- The part carries the arm of a rubber rest beside a robot's left knee, on the inboard side of the shank.
- Datum: the knee axis on that side face. Measure along the shank, toward its front or rear, and out from the face.
- Shank: M4 threads at 41 along, 2 to the front, and 44.5 along, 12 to the front. A collar begins at 51 along.
- Rest arm: its foot is 11 wide and must lie 15 out, turned 40° from the shank toward the rear. The thread at 41 along also holds it. The arm must not turn.
- Knee fork: an eye of 9.5 radius round the knee axis.
- A fixed plate on the thigh, from 11.3 out, comes up from the rear in the deepest squat. Its nearest corners are at 16 along, 4.5 to the rear, and 47 along, 5 to the rear.
- Handling load: 100 N at the rubber, 32 out.
- 20 a year.

The arm's seat lies above the level where the thigh's plate sweeps in, so the bracket can't clear that plate by being low. It has to clear it in outline. The rear edge stops 4 mm behind the shank's centre line and is cut back at both ends, which leaves more than 2 mm in the deepest squat.

I mill it from 6061, 16 mm high where the arm sits. A groove 1 mm deep and 11.2 mm wide, turned 40°, sets the foot at 15 mm and keeps it from turning about its single screw.

At 100 N the rubber's lever gives about 100 x 0.032 = 3.2 N m at the shank. The block between 35 and 50 mm along stays solid round both M4 screws to take it.

Toward the knee the bracket needs no such strength. In front of its rear wall it drops to a 3 mm floor, with a 4.5 mm hole in it and a rim 9 mm high at the knee's end. It begins 13 mm from the axis, clear of the fork's eye.

The model, in build123d:

```python
"""Left rest bracket."""

from build123d import *

Z = Vector(0, 0, 1)
CUT = Mode.SUBTRACT
CLEARANCE = {2: 2.4, 2.5: 2.9, 3: 3.4, 4: 4.5, 5: 5.5, 6: 6.6, 8: 9}
SHANK_SLOPE = 40
HEAD_FRONT = -16
REST_AT = (41, -2, 0)
BRACKET_SCREW = (44.5, -12, 0)
REST_BRACKET_T, REST_BRACKET_FLOOR, REST_BRACKET_STEP, REST_GROOVE = 16, 3, 9, 1
REST_ARM_W = 11


def section(*corners):
    """Half of a turned piece's section: corners (diameter, z) or (diameter, z, chamfer)."""
    with BuildSketch(Plane.XZ) as half:
        Polygon(*[(d / 2, z) for d, z, *_ in corners], align=None)
        for d, z, size in (c for c in corners if len(c) > 2):
            chamfer(half.vertices().sort_by_distance((d / 2, z, 0))[0], size)
    return half.sketch


def outline(plane, *corners):
    """A polygon on the plane: corners (u, v) or (u, v, radius)."""
    with BuildSketch(plane) as shape:
        Polygon(*[c[:2] for c in corners], align=None)
        for u, v, radius in (c for c in corners if len(c) > 2):
            fillet(shape.vertices().sort_by_distance((u, v, 0))[0], radius)
    return shape.sketch


def rounded(plane, u0, u1, v0, v1, radius):
    with BuildSketch(plane) as shape:
        with Locations(((u0 + u1) / 2, (v0 + v1) / 2)):
            RectangleRounded(u1 - u0, v1 - v0, radius) if radius else Rectangle(u1 - u0, v1 - v0)
    return shape.sketch


def level(z):
    return Plane.XY.offset(z)


def at_level(points, z):
    return [(p[0], p[1], z) for p in points]


def seat(point, out):
    return Location(Plane(point, z_dir=out))


def hole(points, out, *corners):
    """Holes that enter at the points against out: their wall, (diameter, depth), from the mouth down."""
    wall = section((0, -corners[0][1]), *[(d, -depth) for d, depth in corners], (0, -corners[-1][1]))
    drill = Solid.revolve(wall.face(), 360, Axis.Z)
    with Locations(*[seat(p, out) for p in points]):
        add(drill, mode=CUT)


def drilled(points, out, d, depth, above=0):
    hole(points, out, (d, -above), (d, depth))


REST_WAY = Location(REST_AT, (0, 0, SHANK_SLOPE))


def make_right_rest_bracket():
    """The right knee's bracket: a stepped frame on the shank's inboard side, which stays clear of the thigh's plate. x runs along the shank from the knee axis, y to its rear, z out from that side.
    The left one, mirrored below, stands out toward -z."""
    with BuildPart() as bracket:
        extrude(outline(Plane.XY, (13, HEAD_FRONT, 2), (50, HEAD_FRONT - 1, 5), (50, -4, 4), (43, 4, 4), (20, 4, 2), (13, -5, 2)), REST_BRACKET_T)
        extrude(outline(level(REST_BRACKET_STEP), (0, -30), (35, -30), (35, -2.5, 3.2), (0, -2.5)), REST_BRACKET_T, mode=CUT)
        extrude(outline(level(REST_BRACKET_FLOOR), (16, -30), (35, -30), (35, -2.5, 3.2), (17.5, -2.5, 3.2), (16, -5)), REST_BRACKET_T, mode=CUT)
        extrude(rounded(Plane(REST_WAY * Pos(0, 0, REST_BRACKET_T - REST_GROOVE)), -20, 20, -REST_ARM_W / 2 - 0.1, REST_ARM_W / 2 + 0.1, 0), REST_GROOVE, mode=CUT)  # keeps the arm from turning
        drilled([(22, -10, REST_BRACKET_FLOOR)], Z, 4.5, REST_BRACKET_FLOOR)
        drilled(at_level([REST_AT, BRACKET_SCREW], REST_BRACKET_T), Z, CLEARANCE[4], REST_BRACKET_T)
    return bracket.part


part = make_right_rest_bracket()
about = Plane.XY

with BuildPart() as other:
    add(part)
    mirror(about=about, mode=Mode.REPLACE)

result = other.part
```
